The pan closes the underside of a small gravel rover and carries battery and electronics, about 2 kg. Datum: rover's middle at ground level, x rearward, z up.

It lies under two side walls (y 198 to 218 on each side). Their lower edge runs through x/z −240/215, −157/143, 202/143 and 240/181: 41° in front, 45° behind. The front wall's bevel continues the front slope. The rear wall stands at x 240 to 250; its underside is level at z 181 as far as x 244.

Threads that meet it:
- M3, walls: y ±211 at x −135 and 180, and 70 mm (front) and 30 mm (rear) up the slopes from the lower corners; y ±204 at x ±26, ±40.
- M3, front bevel: 8.5 mm beyond the slope's top, y ±42, ±166.
- M4, keel plate: y ±192 at x ±26, ±40; y ±88 at x ±36.
- M4, battery: x 120, 160, y ±90.
- M4, electronics: x −140, 60, y ±112.

Nothing may pass x −252. Grit strikes it from below. Five a year.

One sheet can follow the whole lower edge with two bends, so the pan itself has no seam for grit. At the rear, though, it only butts against the rear wall's lower edge, with no lap and no screw between y ±211: 1° of error in the bend opens a gap of 0.9 mm there. So once the rear wall is on, I seal this joint from below with a bead of neutral-cure silicone over its full 436 mm, in the corner between the sheet's end and the wall's level underside. Whoever takes the pan off has to cut the bead and lay a new one. I take 5052-H32, 1.5 mm thick, laser-cut and bent with an inner radius of 2 mm; it weighs about 0.9 kg. For five a year this needs no tool of its own. Sharp lower corners on the side walls would foul the bends' inner radius by 0.14 mm in front and 0.16 mm behind, so I ask the walls' designer to round them to 3 mm before the pan goes on; the pan keeps its 2 mm.

The sheet is 436 mm wide, flush with the walls' outer faces. The front flap runs 11.8 mm past the slope's top. That leaves 3.3 mm of sheet beyond the centres of the bevel's screws, and its end stays just inside x −250.

There are 20 holes of 3.4 mm and 20 of 4.5 mm. At x ±26 and ±40 an M3 hole for the wall and an M4 hole for the keel lie 12 mm apart. There the sheet bridges the seam and ties the keel to the walls.

The model, in FreeCAD:

```python
"""Belly pan. Its rear end butts against the rear wall, and is sealed there with silicone."""

import FreeCAD as App
import Part
from FreeCAD import Vector
from math import cos, hypot, radians, sin, tan

BODY_L = 500
BODY_W = 436
FLOOR = 143
BELLY_T = 1.5
SIDE_T = 20
END_T = 10
SIDE_X = BODY_L / 2 - END_T
SIDE_Y = BODY_W / 2 - SIDE_T
FRONT_LOW, FRONT_SLOPE, REAR_LOW, REAR_SLOPE = 215, 41, 181, 45  # where the end walls stop, and how the belly rises to them
FLOOR_FRONT = -SIDE_X + (FRONT_LOW - FLOOR) / tan(radians(FRONT_SLOPE))
FLOOR_REAR = SIDE_X - (REAR_LOW - FLOOR) / tan(radians(REAR_SLOPE))
LIP_L = 11.8
LIP_SCREW = 8.5
SEAM_Y = 211  # screws along the side walls
DECK_END_Y = (-166, -42, 42, 166)
BELLY_SCREW_X, BELLY_FLAP_SCREW, BELLY_BEND_R = (-135, 180), (70, 30), 2  # the bends need the side walls' lower corners rounded to 3
SPLICE_X, SPLICE_EDGE = (-40, -26, 26, 40), 6  # screws on both sides of the seam where the belly pan ties the keel to a side wall
KEEL_SCREWS = [(x, y) for x in (-36, 36) for y in (-88, 88)] + [(x, y) for x in SPLICE_X for y in (SPLICE_EDGE - SIDE_Y, SIDE_Y - SPLICE_EDGE)]
TRAY_LEGS = [(x, y) for x in (-140, 60) for y in (-112, 112)]
BATTERY_X = 140
STRAP_SCREW = (20, 90)
CLEAR = {2: 2.4, 2.5: 2.9, 3: 3.4, 4: 4.5, 5: 5.5, 6: 6.6}
NZ = Vector(0, 0, -1)


def polar(r, angle):
    """A vector in the XZ plane, its angle measured from +x towards +z."""
    return Vector(r * cos(radians(angle)), 0, r * sin(radians(angle)))


def cut_holes(shape, holes):
    """Takes a table of holes (at, along, diameter) out of the sheet."""
    return shape.cut([Part.makeCylinder(d / 2, BELLY_T, at, along) for at, along, d in holes])


def sheet_section(start, heading, legs, thickness, radius):
    """The section of a bent sheet: legs are (straight length, bend after it), along the face on its right; a positive bend turns left."""
    at = start
    curves = [Part.LineSegment(at, at + polar(thickness, heading + 90))]
    for length, bend in legs:
        across = polar(thickness, heading + 90)
        end = at + polar(length, heading)
        curves.append(Part.LineSegment(at, end))
        curves.append(Part.LineSegment(at + across, end + across))
        at = end
        if bend:
            reach = radius + thickness if bend > 0 else -radius
            centre = at + polar(reach, heading + 90)
            for r in (reach, reach - thickness):
                curves.append(Part.Arc(*[centre + polar(r, heading - 90 + bend * k / 2) for k in range(3)]))
            heading += bend
            at = centre + polar(reach, heading - 90)
    curves.append(Part.LineSegment(at, at + polar(thickness, heading + 90)))
    edges = Part.sortEdges([curve.toShape() for curve in curves])[0]
    return Part.Face(Part.Wire(edges))


def belly_screws():
    """The place and the way up into the right wall."""
    front, rear = polar(BELLY_FLAP_SCREW[0], 180 - FRONT_SLOPE), polar(BELLY_FLAP_SCREW[1], REAR_SLOPE)
    level = [(Vector(x, SEAM_Y, FLOOR), Vector(0, 0, 1)) for x in BELLY_SCREW_X]
    level += [(Vector(x, SIDE_Y + SPLICE_EDGE, FLOOR), Vector(0, 0, 1)) for x in SPLICE_X]
    return level + [
        (Vector(FLOOR_FRONT, SEAM_Y, FLOOR) + front, polar(1, 90 - FRONT_SLOPE)),
        (Vector(FLOOR_REAR, SEAM_Y, FLOOR) + rear, polar(1, 90 + REAR_SLOPE)),
    ]


LIP_AT, LIP_WAY = polar(LIP_SCREW, 180 - FRONT_SLOPE), polar(1, 90 - FRONT_SLOPE)


def belly_legs():
    back = [BELLY_BEND_R * tan(radians(a / 2)) for a in (FRONT_SLOPE, REAR_SLOPE)]
    front, rear = hypot(SIDE_X + FLOOR_FRONT, FRONT_LOW - FLOOR), hypot(SIDE_X - FLOOR_REAR, REAR_LOW - FLOOR)
    return [(LIP_L + front - back[0], FRONT_SLOPE), (FLOOR_REAR - FLOOR_FRONT - sum(back), REAR_SLOPE), (rear - back[1], 0)]


STRAP_SCREWS = [(BATTERY_X + i * STRAP_SCREW[0], j * STRAP_SCREW[1]) for i in (-1, 1) for j in (-1, 1)]
BELLY_HOLES = [(Vector(x, y, FLOOR), NZ, CLEAR[4]) for x, y in KEEL_SCREWS + TRAY_LEGS + STRAP_SCREWS]
BELLY_HOLES += [(Vector(at.x, side * at.y, at.z), way * -1, CLEAR[3]) for at, way in belly_screws() for side in (-1, 1)]
LIP_SCREWS = [Vector(-SIDE_X, y, FRONT_LOW) + LIP_AT for y in DECK_END_Y]
BELLY_HOLES += [(at, LIP_WAY * -1, CLEAR[3]) for at in LIP_SCREWS]

start = Vector(-SIDE_X, -BODY_W / 2, FRONT_LOW) + polar(LIP_L, 180 - FRONT_SLOPE) + polar(BELLY_T, 270 - FRONT_SLOPE)
pan = sheet_section(start, -FRONT_SLOPE, belly_legs(), BELLY_T, BELLY_BEND_R).extrude(Vector(0, BODY_W, 0))
pan = cut_holes(pan, BELLY_HOLES)

result = pan
Part.show(result)
```
